Two 1.5 mm deck sheets of a field rover meet in a straight seam, 1 mm wide, above the electronics. This part backs the seam from below and carries the sealing strip that lies in it.

- It belongs to the rear sheet and comes off with it; the front sheet only lies on it.
- Frame rails run along both sides, with inner faces 200 mm apart. The seal continues over their tops, which are level with the underside of the sheets.
- Measured from the middle of the seam, welded tabs end 10 mm in front and a cross tube begins 12 mm behind, both at the same height as this part.
- Rain and washing water from above.
- Quantity: 10 a year.

What limits this piece is the steel around it: 10 mm in front of the seam and 12 mm behind. A strip 18 mm wide, centred on the seam, reaches 9 mm each way and laps each sheet by 8.5 mm. It is 198 mm long, so it drops between the rails with 1 mm free at either end.

It is laser-cut from 1.5 mm DC01, like the deck it is welded to, so thin metal meets thin metal and both are powder-coated together. Its top lies against the underside of the sheets, level with the rails, so the seal has one flat bed across the whole body.

The corners have a 2 mm radius. There are no holes, since each would be a leak beneath the seam.

The model, in CadQuery:

```python
"""Seam strip."""

import cadquery as cq

SHEET = 1.5
SEAM_STRIP = (198, 18)  # laps the seam from below

result = (
    cq.Workplane("XY")
    .box(*SEAM_STRIP, SHEET, centered=(True, True, False))
    .edges("|Z")
    .fillet(2)
)
```
